We need the cover for the right flank of a floor-cleaning robot. It hides the wheels, closes the end of the sweeping head and takes knocks from furniture.

Datum: robot centre on the floor, x right, y forward, z up.
- Body side: x = 156 at z = 101. The shell above leans out 1.6° downward, and ahead of y = 151 it reaches down to z = 63. The chassis below leans in 1.5° downward. The tail is at y = -257.5 at z = 101.
- Wheels: their treads reach x = 156.4 at z = 41, near y = 89 and y = -144.
- Head cover: ends at x = 149.4 and reaches y = 260.
- Battery: lifts straight up past x = 57.6 at the tail.
- Chassis: downward faces with 2.4 mm pilot holes at (144, 35, 26), (144, -95, 26), (145, 138, 96) and (145, -193, 96).
- The upper shell's shoulder shows above a line at z = 116 at mid-length, which rises 1.1° toward the tail.

Stay within x = 180 and y = ±290, and at least 10 mm off the floor. A knock is 8.6 kg at 0.4 m/s, 0.7 J. It is used indoors, in plain view, and we have no paint line. 2,000 are needed a year.

The skirt is a long, shallow shell, open toward the robot, that must survive 0.7 J knocks and look finished without paint. That suits PC-ABS, injection moulded and coloured in the plastic. The mould opens sideways, so the flank, the wrap round the tail and the inward tabs all draw along x.

The skin is 2.2 mm thick and stands 0.4 mm off the shell, so a light push flexes it before it touches. Lower down it goes on leaning out while the chassis leans in, and the gap grows to 4.5 mm at z = 26. The wheels' treads are nearer, 1.7 mm behind the skin, and a knock there can press it onto them. At the tail it turns inward and stops at x = 62, clear of the battery. The hem runs at z = 23.3 and drops to 11.5 at the front to cover the end of the head. The top edge lies near z = 116 at mid-length, falls gently forward and curves down over the nose.

Four tabs, 16 mm wide, reach under the chassis faces, so the screws go in from below and don't show. Their 3.4 mm holes lie across the mould's draw. Drilling them afterwards saves slides.

Solid tabs would be 2.6 mm thick where they meet the 2.2 mm skin, about twice the usual 60%, and would leave sink marks on the flank, which has no paint to hide them. So the tabs are cored out from below to 1.3 mm, 59% of the skin, with a 1.3 mm rib along each side edge. The hollow runs out at the tab's tip, so it still draws along x. Its draft thins the tab to 1.0 mm at the screw, whose head bears inside the hollow. A 9.5 mm screw then reaches 8.4 mm into the chassis.

CAD program (build123d, mm):

```python
"""Right skirt."""

import functools
import math
from build123d import *

WALL = 2.5
BOSS_D = 6.0
CLEAR_D = 3.4
SHUT_OFF = 3.5  # the lean of edges at which the halves of a mould shut on each other
ROOF_LINE = [(-270, 95), (-258, 116), (-249, 128), (-235, 139), (-217, 146), (-194, 150), (-170, 151), (-140, 151), (0, 151), (70, 150.5), (95, 149), (120, 145),
             (150, 138.5), (170, 134), (189, 129), (197, 125.5), (209, 118.5), (222, 107.5), (231, 96), (250, 66)]
SHOULDER_LINE = [(-270, 80), (-252, 106), (-243, 115), (-225, 122), (-200, 124.5), (-150, 123), (-50, 120), (70, 117), (150, 115.5), (190, 112), (209, 103), (222, 89), (231, 76), (250, 48)]
ROOF_FALL = [(-60, 0.005), (0, 0), (60, 0.005), (90, 0.02), (107, 0.06), (122, 0.22), (137, 0.51), (147, 0.75), (156, 1), (170, 1.45)]
HUMP_LINE = [(-270, 0), (-250, 0.5), (-235, 1.5), (-217, 3), (-194, 7.5), (-166, 14), (-150, 15), (-100, 10), (0, 0), (250, 0)]
HUMP_TOP_X = 105
HUMP_FOOT_X = 120
ROOF_XS = [0, 30, 58, 80, 92, 99, 104, 108, 112, 116, 120, 125, 132, 141, 150, 158, 166]
ROOF_YS = [-266, -260, -254, -247, -239, -230, -220, -208, -195, -181, -166, -150, -130, -105, -75, -40, 0, 35, 65, 90, 112, 132, 150, 166, 180, 192, 202, 211, 219, 226, 233, 240, 247]
SPLIT_Z, NOSE_Z, FLOOR_Z = 101, 63, 26
HALF, SIDE_LEAN = 156, 1.6
NOSE_Y, NOSE_LEAN, NOSE_R, NOSE_BOW = 238.5, 12, 15, 2.5
TAIL_Y, TAIL_R, TAIL_BOW, BOW_X = -257.5, 14, 6, 50
TAIL_LINE = [(8, -212), (26, -228), (40, -238), (54, -245.5), (77, -253.5), (SPLIT_Z, TAIL_Y), (118, -257.2), (135, -256.6)]
ARCH_Z = 96  # roof of the wheel wells and rear pockets
POCKET_Y = -205.5
SKIRT_OUT, SKIRT_GAP, SKIRT_IN_X, SKIRT_TUCK, SKIRT_BLEND = 2.6, 0.4, 150, 2, 10
SKIRT_TOP_Z, SKIRT_TOP_FALL = 116, (2.2, 1.1)  # its top edge falls outward and forward
SKIRT_HEM = [(270, 11.5), (192, 11.5, 6), (172, 23.3, 25), (-270, 23.3)]
SKIRT_NOSE = [(8, 257.4, 5.5), (26, 257.3, 5.5), (37, 256.5, 5.5), (47, 253.5, 7), (56, 247.5, 10), (64, 238.3, NOSE_R)]
SKIRT_BROW = [(150, 114), (205, 113, 22), (237, 66, 2), (280, 66)]  # where its top edge rounds down to the head
BROW_LAND_X = 154  # the lip that lies over the shell's shoulder there ends in a land
BAND_END_X, BAND_Z, SKIRT_RETURN_X, SKIRT_FOOT_X = 62, 98, 135, 152
SKIRT_SCREWS = [(144, 35, FLOOR_Z), (144, -95, FLOOR_Z), (145, 138, ARCH_Z), (145, -193, ARCH_Z)]
SKIRT_TAB_T = 1.3  # the tabs' web and side ribs, thin enough to leave no sink marks on the flank


def tan(degrees):
    return math.tan(math.radians(degrees))


def curve(table, u):
    """The value at u on a smooth line through the table's (u, value) rows."""
    k = max(0, min(sum(row[0] <= u for row in table) - 1, len(table) - 2))
    rate = lambda i: (table[i + 1][1] - table[i][1]) / (table[i + 1][0] - table[i][0])
    step = lambda i: table[i + 1][0] - table[i][0]
    slope = lambda i: rate(0) if i == 0 else rate(i - 1) if i == len(table) - 1 else (rate(i - 1) * step(i) + rate(i) * step(i - 1)) / (step(i - 1) + step(i))
    t, h = (u - table[k][0]) / step(k), step(k)
    return (1 + 2 * t) * (1 - t) ** 2 * table[k][1] + t * (1 - t) ** 2 * h * slope(k) + t * t * (3 - 2 * t) * table[k + 1][1] + t * t * (t - 1) * h * slope(k + 1)


def outline(corners, z=0.0, grow=0.0):
    """A closed wire at height z through corners (x, y) or (x, y, radius), moved outward by grow."""
    if sum(a[0] * b[1] - b[0] * a[1] for a, b in zip(corners, corners[1:] + corners[:1])) < 0:
        corners = corners[::-1]
    spots, turns = [Vector(c[0], c[1], z) for c in corners], []
    for k, spot in enumerate(spots):
        come, go = (spot - spots[k - 1]).normalized(), (spots[(k + 1) % len(spots)] - spot).normalized()
        left = math.copysign(1, come.cross(go).Z)
        half = math.acos(max(-1, min(1, come.dot(go)))) / 2
        out = Vector(come.Y + go.Y, -come.X - go.X, 0).normalized()
        tip = spot + out * (grow / math.cos(half))
        r = max(corners[k][2] + left * grow, 0.2) if len(corners[k]) > 2 and corners[k][2] else 0
        turns.append((tip - come * r * math.tan(half), tip - out * left * r * (1 / math.cos(half) - 1), tip + go * r * math.tan(half), r))
    edges = []
    for (start, middle, end, r), following in zip(turns, turns[1:] + turns[:1]):
        edges += [Edge.make_three_point_arc(start, middle, end)] if r else []
        edges += [Edge.make_line(end, following[0])] if (following[0] - end).length > 1e-4 else []
    return Wire(edges)


def rect(x0, x1, y0, y1, r=0):
    return [(x0, y0, r), (x1, y0, r), (x1, y1, r), (x0, y1, r)]


def both(half):
    """The whole of a symmetric outline from its right half."""
    return half + [(-c[0], *c[1:]) for c in half[::-1] if c[0]]


def taper(corners, root, tip, draft=0.7, grow=0.0):
    """The outline drawn from height root to tip, narrowing by draft."""
    if not draft:
        return Solid.extrude(Face(outline(corners, root, grow)), (0, 0, tip - root))
    return Solid.make_loft([outline(corners, root, grow), outline(corners, tip, grow - abs(tip - root) * tan(draft))], True)


def prism(corners, z0, z1, grow=0.0):
    return taper(corners, z0, z1, 0, grow)


def block(x0, x1, y0, y1, z0, z1):
    return prism(rect(x0, x1, y0, y1), z0, z1)


def along_x(corners, root, tip, draft=0.0, grow=0.0):
    """An outline in y and z, drawn along x."""
    return Plane.YZ * taper(corners, root, tip, draft, grow)


def along_y(corners, root, tip, draft=0.0, grow=0.0):
    """An outline in x and z, drawn along y."""
    return Plane.XZ * taper(corners, -root, -tip, draft, grow)


def peg(root, tip, d, draft=0.7):
    """A round boss or core pin from root to tip, d across at its tip."""
    way = Vector(tip) - Vector(root)
    plane = Plane(root, z_dir=way)
    return Solid.make_cone(d / 2 + way.length * tan(draft), d / 2, way.length, plane) if draft else Solid.make_cylinder(d / 2, way.length, plane)


def boss(x, y, root, tip, d=BOSS_D, draft=0.7):
    return peg((x, y, root), (x, y, tip), d, draft)


def bore(x, y, z0, z1, d):
    return boss(x, y, z0, z1, d, 0)


def roof_z(x, y, hump=True):
    middle = curve(ROOF_LINE, y)
    rise = max(0, min(1, (HUMP_FOOT_X - abs(x)) / (HUMP_FOOT_X - HUMP_TOP_X)))
    return middle - (middle - curve(SHOULDER_LINE, y)) * curve(ROOF_FALL, abs(x)) + hump * curve(HUMP_LINE, y) * rise * rise * (3 - 2 * rise)


@functools.cache
def roof(inset, hump=True):
    """All that lies under the roof."""
    xs, rows = [-x for x in ROOF_XS[:0:-1]] + ROOF_XS, []
    for y in ROOF_YS:
        steep = lambda x: math.hypot(1, (roof_z(x + 2, y, hump) - roof_z(x - 2, y, hump)) / 4, (roof_z(x, y + 2, hump) - roof_z(x, y - 2, hump)) / 4)
        top = [Vector(x, y, roof_z(x, y, hump) - inset * steep(x)) for x in xs]
        foot = [top[-1], Vector(xs[-1], y, 0), Vector(xs[0], y, 0), top[0]]
        rows.append(Wire([Edge.make_spline(top, parameters=xs), *(Edge.make_line(a, b) for a, b in zip(foot, foot[1:]))]))
    return Solid.make_loft(rows)


def plan(z, half, nose, tail, nose_r, inset):
    return outline(both([(BOW_X, tail, 300), (half, tail + TAIL_BOW, TAIL_R), (half, nose - NOSE_BOW, nose_r), (BOW_X, nose, 300)]), z, -inset)


def side_x(z):
    return HALF - (z - SPLIT_Z) * tan(SIDE_LEAN)


def nose_y(z):
    return NOSE_Y - (z - NOSE_Z) * tan(NOSE_LEAN)


def tail_y(z, inset):
    """The tail's line, with what its slope adds to the wall."""
    return curve(TAIL_LINE, z) + inset * (math.hypot(1, curve(TAIL_LINE, z + 0.5) - curve(TAIL_LINE, z - 0.5)) - 1)


@functools.cache
def skirt_form(inset, blend=0):
    """The hull as the skirts wrap it, with the lobe that covers the end of the head; blend rounds the tail's shoulder."""
    top, behind = SKIRT_NOSE[-1][0], block(-200, 200, -300, POCKET_Y, 0, 200)
    lobe = Solid.make_loft([plan(z, side_x(z) - SKIRT_TUCK * (z < SKIRT_HEM[0][1]), y + NOSE_BOW * (z < top), tail_y(z, inset), r, inset) for z, y, r in SKIRT_NOSE])
    flank = Solid.make_loft([plan(z, side_x(z), nose_y(z) if z > top else SKIRT_NOSE[-1][1], tail_y(z, inset), NOSE_R, inset) for z in (top, 77, 90, 103, 118, 135)]) & roof(inset, False)
    if blend:
        tail = (flank & behind).solid()
        shoulder = [e for e in tail.edges() if SPLIT_Z < e.bounding_box().min.Z < 130 and e.bounding_box().max.Z < 134 and e.center().Y < POCKET_Y - 1]
        flank = tail.fillet(blend, shoulder) + (flank - behind)
    return lobe + flank


SKIRT_CREST = Plane((HALF, 0, SKIRT_TOP_Z), z_dir=(*map(tan, SKIRT_TOP_FALL), 1))


def over_brow():
    return along_x(SKIRT_BROW + [(280, 150), (150, 150)], HALF + 14, SKIRT_IN_X - 10, SHUT_OFF, 0.5)


@functools.cache
def skirt_moulding():
    """The right skirt before its tabs are drilled."""
    band_top = SKIRT_TOP_Z + (HALF - BAND_END_X) * tan(SKIRT_TOP_FALL[0]) - TAIL_Y * tan(SKIRT_TOP_FALL[1])
    with BuildPart() as reach:
        add(along_y([(BAND_END_X, BAND_Z + 1.5, 5), (SKIRT_RETURN_X, BAND_Z - 1, 11), (SKIRT_FOOT_X, 0), (180, 0), (180, band_top + 3), (BAND_END_X, band_top + 0.3, 5)], -280, POCKET_Y))
        add(block(SKIRT_IN_X, 180, POCKET_Y, 280, 0, 140))
        split(bisect_by=SKIRT_CREST, keep=Keep.BOTTOM)
        add([along_x(SKIRT_HEM + [(-270, -9), (270, -9)], 0, 190), over_brow(), block(0, BROW_LAND_X, SKIRT_BROW[0][0], 280, 85, 140)], mode=Mode.SUBTRACT)
    with BuildPart() as skirt:
        add(skirt_form(-SKIRT_OUT, SKIRT_BLEND))
        add(reach.part, mode=Mode.INTERSECT)
        add(skirt_form(-SKIRT_GAP), mode=Mode.SUBTRACT)
        # The tabs are hollow from below, and open at their tips
        add([along_x(rect(y - 8, y + 8, z - WALL, z + 0.1), side_x(z) + 1.5, x - 6, 0.5) -
             along_x(rect(y - 8 + SKIRT_TAB_T, y + 8 - SKIRT_TAB_T, z - WALL - 1, z + 0.1 - SKIRT_TAB_T), side_x(z) + 2, x - 7, -0.5) for x, y, z in SKIRT_SCREWS])
    return skirt.part


@functools.cache
def make_right_skirt():
    with BuildPart() as skirt:
        add(skirt_moulding())
        add([bore(x, y, z - 4, z + 1, CLEAR_D) for x, y, z in SKIRT_SCREWS], mode=Mode.SUBTRACT)
    return skirt.part


result = make_right_skirt()
```
